- Covers the rear battery bay of an outdoor robot and sheds rain. It lifts off for service. 20 a year.
- Datum: deck top, on the robot's centre; x sideways, y rearward, z up (mm).
- Deck: ends at y 186. A seal on its edge is 4 high when squeezed. M5 threads at (±140, 175); 6 mm pins at (±110, 175), 8 high.
- Deck skirts: slope from x ±178, z 0 to x ±222, z −92, back to y 278, with foam pads 4 thick when squeezed.
- Hull sides: top edges run from (±205, 270, −73) to (±139, 417, −122), with soft bulb seals. The end wall at y 405 to 417 carries a rubber rest.
- Two latches at (±179, 325, −52) pull toward (±203, 304, −96). Each has two M3 screws 28 apart.
- A switch box is welded on: 124 wide, back at y 424, top at z 7. A switch 44 across goes in from the hatch's inside.
- Battery below: to y 325, and with its terminals to z −64.

Rain has to run off over every edge, so the hatch overlaps what it meets. One 3 mm sheet of 5052 is laser-cut and folded into six panels: a flat top, a slope of 43° down to the end wall, two laps 44 mm deep over the deck's skirts and two side facets for the latches. The laps stand 4 mm off the skirts, which leaves room for the foam pads.

The panels are bent from the top and the slope. The soft seals on the hull lie behind the facets, but not under the gap between each facet and its lap. That gap is 6 to 9 mm wide, and left open it would let rain fall into the battery bay. A 3 mm plate, bent by 30°, therefore closes each gap from the top down to the facet's lower tip. It is welded to top, lap and facet before coating, and stands 2 mm clear of the skirt's end. The laps run 3 mm past the skirts to meet it. Below the laps the 2 mm slot stays open. The laps' feet reach 2 mm beyond the hull's side there, so rain that falls straight down drips past the hull. But the slot's upper end lies above the hull's side, and wind can drive some spray through it into the battery bay. The first hatch has to be hosed from the side to show how much.

A 100 × 130 mm window in the slope opens into the switch box and passes the 44 mm switch. The box is welded on before coating.

The pins locate the hatch in 6.6 mm holes, so that the two M5 screws only hold it down. The pins have 0.3 mm of play each way. Plain 5.5 mm holes would leave the screws 0.25 mm, and they would meet a side load first, so their holes are 6.5 mm wide and leave 0.75 mm. The latches' M3 threads are tapped straight into the sheet, six turns deep.

The model, in FreeCAD:

```python
"""Rear hatch, drawn half a turn about z from its place: the brief's rearward y is -y here, and the deck's top lies at z 416."""

import math
import FreeCAD as App
import Part
from FreeCAD import Vector

DECK_Z = 416
DECK_T = 6
DECK_HALF = 178
SKIRT_HALF = 222
SKIRT_Z = 324
PAD_GAP = 4
HATCH_T = 3
HATCH_FROM = 164
HATCH_BROW = 290
HATCH_Z = DECK_Z + PAD_GAP + HATCH_T
CHIN_Y, CHIN_Z, CHIN_HALF = 421, 300, 143
HATCH_PIN_D = 6
HATCH_PIN_L = 14
HATCH_PIN_AT = (110, -175)
LAP_END = -281  # 3 mm past the skirt's end, to meet the gap's plate
GAP = [(176, -280), (217, -280), (217, -284), (181, -294), (176, -294)]  # the gap's plate from above, with its welds; 2 mm clear of the skirt's end
TAIL_HALF = 62
CLEARANCE = {3: 3.4, 4: 4.5, 5: 5.5, 6: 6.6, 8: 9, 10: 11, 12: 13.5}
BEND_R = {2: 2.5, 3: 4, 4: 5, 5: 7, 6: 9}  # inside radius for each sheet thickness
BOTH = (1, -1)
X = Vector(1, 0, 0)
Z = Vector(0, 0, 1)


def pos(x, y, z):
    return App.Placement(Vector(x, y, z), App.Rotation())


def facing(at, way, x):
    """A place whose z points along way."""
    return App.Placement(at, App.Rotation(x, way.cross(x), way, "ZXY"))


def rounded(corners):
    """The face through (point, radius) corners."""
    points = [at for at, _ in corners]
    arcs = []
    for before, (at, radius), after in zip(points[-1:] + points[:-1], corners, points[1:] + points[:1]):
        if not radius:
            arcs.append([at])
            continue
        a, b = (before - at).normalize(), (after - at).normalize()
        half = a.getAngle(b) / 2
        reach = radius / math.tan(half)
        middle = at + (a + b).normalize() * (radius / math.sin(half) - radius)
        arcs.append([at + a * reach, middle, at + b * reach])
    edges = []
    for arc, following in zip(arcs, arcs[1:] + arcs[:1]):
        if len(arc) == 3:
            edges.append(Part.Arc(*arc).toShape())
        edges.append(Part.makeLine(arc[-1], following[0]))
    return Part.Face(Part.Wire(edges))


def symmetric(points):
    """The corners on the +x side, followed by their mirror images."""
    return [*points, *[(-p[0], *p[1:]) for p in points[::-1] if p[0]]]


def sided(side, points):
    return [(side * p[0], *p[1:]) for p in points]


def bore(places, d, depth):
    """Round holes from each place down its -z."""
    return [Part.makeCylinder(d / 2, depth, at.Base, at.Rotation.multVec(-Z)) for at in places]


def clipped(corners, at, inward):
    """The corners of a panel, cut back to the line through at."""
    kept = []
    for (a, radius), (b, _) in zip(corners, [*corners[1:], corners[0]]):
        p, q = (a - at).dot(inward), (b - at).dot(inward)
        if p > -1e-6:
            kept.append((a, radius))
        if min(p, q) < -1e-6 and max(p, q) > 1e-6:
            kept.append((a + (b - a) * (p / (p - q)), 0))
    return kept


def shared_edge(first, second):
    """A point on the line where two panels meet, and the way into each from there."""
    edges = lambda panel: [(a[0], b[0]) for a, b in zip(panel, [*panel[1:], panel[0]])]
    for a, b in edges(first):
        along = (b - a).normalize()
        off = lambda v: v - a - along * (v - a).dot(along)
        for c, d in edges(second):
            low, high = sorted((v - a).dot(along) for v in (c, d))
            if off(c).Length + off(d).Length < 1e-4 and min(high, (b - a).Length) - max(low, 0) > 1:
                back, onward = [max((off(v) for v, _ in panel), key=lambda v: v.Length).normalize() for panel in (first, second)]
                return a, back, onward
    return None


def folded(t, inside, *panels):
    """Sheet of thickness t, folded. Panels are corners (x, y, z) or (x, y, z, radius) on one face of the sheet, and the metal
    of the first lies toward inside. Each is bent from the first panel that it meets."""
    r = BEND_R[t]
    drawn = [[(Vector(*p[:3]), sum(p[3:])) for p in panel] for panel in panels]
    trimmed, into, bends = list(drawn), [Vector(inside).normalize()], []
    for child in range(1, len(drawn)):
        for parent in range(child):
            edge = shared_edge(drawn[parent], drawn[child])
            if not edge:
                continue
            at, back, onward = edge
            angle, axis = math.degrees((-back).getAngle(onward)), (-back).cross(onward).normalize()
            outer = onward.dot(into[parent]) > 0
            setback = (r + t * outer) * math.tan(math.radians(angle / 2))
            start, end = at + back * setback, at + onward * setback
            into.append(App.Rotation(axis, angle).multVec(into[parent]))
            bends.append((parent, child, start, end, axis, angle, r + t if outer else -r))
            trimmed[parent] = clipped(trimmed[parent], start, back)
            trimmed[child] = clipped(trimmed[child], end, onward)
            break
    solids = [rounded(panel).extrude(normal * t) for panel, normal in zip(trimmed, into)]
    for parent, child, start, end, axis, angle, reach in bends:
        spans = [[(v - at).dot(axis) for v, _ in trimmed[k] if (v - at).cross(axis).Length < 1e-4] for k, at in ((parent, start), (child, end))]
        a, b = start + axis * max(map(min, spans)), start + axis * min(map(max, spans))
        edge = Part.Face(Part.makePolygon([a, b, b + into[parent] * t, a + into[parent] * t, a]))
        solids.append(edge.revolve(start + into[parent] * reach, axis, angle))
    return solids[0].fuse(solids[1:]).removeSplitter()


SKIRT_LEAN = (SKIRT_HALF - DECK_HALF) / (DECK_Z - SKIRT_Z)
HATCH_HALF = DECK_HALF + (PAD_GAP + HATCH_T) * math.hypot(1, SKIRT_LEAN) - (HATCH_Z - DECK_Z) * SKIRT_LEAN
NOSE = facing(Vector(0, -HATCH_BROW, HATCH_Z), Vector(0, CHIN_Z - HATCH_Z, CHIN_Y - HATCH_BROW), X)
CHEEK_FACET = [(HATCH_HALF, -HATCH_BROW, HATCH_Z), (CHIN_HALF, -CHIN_Y, CHIN_Z), (214, -283, SKIRT_Z)]


def latch_place(side):
    """On the hatch's side facet, with x pointing down to the keeper."""
    top, chin, heel = (Vector(*p) for p in sided(side, CHEEK_FACET))
    at = top * 0.47 + chin * 0.28 + heel * 0.25
    return facing(at, (chin - top).cross(heel - top) * side, (heel * 0.85 + chin * 0.15) - at)


HATCH_PINS = [pos(side * HATCH_PIN_AT[0], HATCH_PIN_AT[1], DECK_Z - DECK_T + HATCH_PIN_L) for side in BOTH]
HATCH_SCREW_D = 5
HATCH_SCREWS = [pos(i * 140, -175, HATCH_Z) for i in BOTH]
LATCH_SCREW_D = 3
LATCH_SCREWS = [latch_place(side) * pos(-4, i * 14, 0) for side in BOTH for i in BOTH]


def hatch_sheet():
    low = (HATCH_HALF + 44 * SKIRT_LEAN, HATCH_Z - 44)
    top = [(HATCH_HALF, -HATCH_FROM, HATCH_Z), (HATCH_HALF, -HATCH_BROW, HATCH_Z)]
    lap = [(HATCH_HALF, -HATCH_FROM, HATCH_Z), (low[0], -HATCH_FROM, low[1], 12), (low[0], LAP_END, low[1], 3), (HATCH_HALF, LAP_END, HATCH_Z)]
    return folded(HATCH_T, -Z, symmetric(top), symmetric(CHEEK_FACET[:2]), lap, sided(-1, lap), CHEEK_FACET, sided(-1, CHEEK_FACET))


def gap_plate(side):
    """Closes the gap between a lap and its facet, and the corner above it. It lies 0.5 mm under the sheet's face, which leaves room for the weld."""
    top, chin, heel = (Vector(*p) for p in sided(side, CHEEK_FACET))
    inward = [-Z, Vector(-side, 0, -SKIRT_LEAN), X.cross(chin - top), (heel - top).cross(chin - top) * side]  # from top, lap, slope and facet
    outline = [Vector(x, y, SKIRT_Z) for x, y in sided(side, GAP)]
    rooms = []
    for depth in (0.5, 0.5 + HATCH_T):
        room = Part.Face(Part.makePolygon(outline + outline[:1])).extrude(Z * (HATCH_Z - SKIRT_Z))
        for normal in inward:
            way = Vector(normal).normalize()
            room = room.common(Part.makeCylinder(200, 200, top + way * depth, way))
        rooms.append(room)
    return rooms[0].cut(rooms[1])


hatch = hatch_sheet().fuse([gap_plate(side) for side in BOTH]).removeSplitter()

tail_x, tail_y = TAIL_HALF - 12, 65
tail = rounded([(NOSE.multVec(Vector(x, -95 + y, 0)), 8) for x, y in symmetric([(tail_x, -tail_y), (tail_x, tail_y)])])
cuts = [tail.extrude(NOSE.Rotation.multVec(-Z) * HATCH_T)]
cuts += bore(HATCH_SCREWS, CLEARANCE[HATCH_SCREW_D] + 1, HATCH_Z - DECK_Z)  # the pins, not the screws, stop the hatch sideways
cuts += bore(HATCH_PINS, CLEARANCE[HATCH_PIN_D], HATCH_PIN_L)
cuts += bore(LATCH_SCREWS, LATCH_SCREW_D, HATCH_T)

result = hatch.cut(cuts).removeSplitter()
Part.show(result)
```
